Between two links of a robot arm is a 5 mm gap through which a spanner reaches the coupling screws. This ring covers the gap and backs a rubber band stretched round it.

Take the fixed link's rim as z = 0. A steel flange, Ø111.9, stands 1 mm above it, and the ring locates on that. The rim's flat runs from Ø112.8 to Ø116. At z = 5 the other link's face turns past at up to 150°/s; the band's lip needs the last 1.3 mm below it.

The ring goes on after the arm is assembled, over links it cannot be threaded past, and a technician removes it for repairs. With the band it must stay within Ø120. Make 12,000 a year.

It has to go on from the side, so the ring is split and must open wide without harm. With a 1 mm wall, even pulling it out straight strains it by only 0.5 / 55.6 = 0.9%, which acetal takes easily.

I mould it 1.5% under the flange, at Ø110.2 inside, so it clings there by itself while the band is fitted. Its foot rests on the rim. It is 3.7 mm high, which keeps it off the turning face and leaves the lip its room.

For the mould, the wall leans inward by 1° toward the top. The split is 1.6 mm wide at the foot and narrows upward, so the steel that forms it draws out cleanly.

On the flange the split opens by π × (111.9 − 110.2) = 5.3 mm, to 6.9 mm. There the band has no backing and closes the gap alone; lying straight across, it sinks by only 6.9² / (8 × 57) = 0.1 mm.

CAD program (OpenSCAD, mm):

```openscad
// Large sliding ring.

$fn = 360;

SPIGOT_PLAY = 0.12;
DEEP_DRAFT = 1;
SLIDING_WALL = 1;
SLIDING_GRIP = 0.015;
LIP_ROOM = 1.3;

port_d = 116;
gap = 5;  // the spanner gap
flange_d = 112;

eps = 0.01;

function lean(depth, angle) = depth * tan(angle);

// It stands on the port's rim, clings to the flange, covers the spanner gap and backs the band; drawn at its free size.
module sliding_ring_section() {
    inner = (flange_d - SPIGOT_PLAY) * (1 - SLIDING_GRIP) / 2;
    top = gap - LIP_ROOM;
    outer = inner + SLIDING_WALL;
    taper = lean(top, DEEP_DRAFT);
    polygon([[inner, 0], [outer, 0], [outer - taper, top], [inner - taper, top]]);
}

module sliding_ring() {
    difference() {
        rotate_extrude() sliding_ring_section();
        // split, so that it springs over the housing
        rotate([90, 0, 90])
            linear_extrude(port_d / 2)
                polygon([[-0.8, -eps], [0.8, -eps], [0.8, 0], [0.7, gap], [-0.7, gap], [-0.8, 0]]);
    }
}

sliding_ring();
```
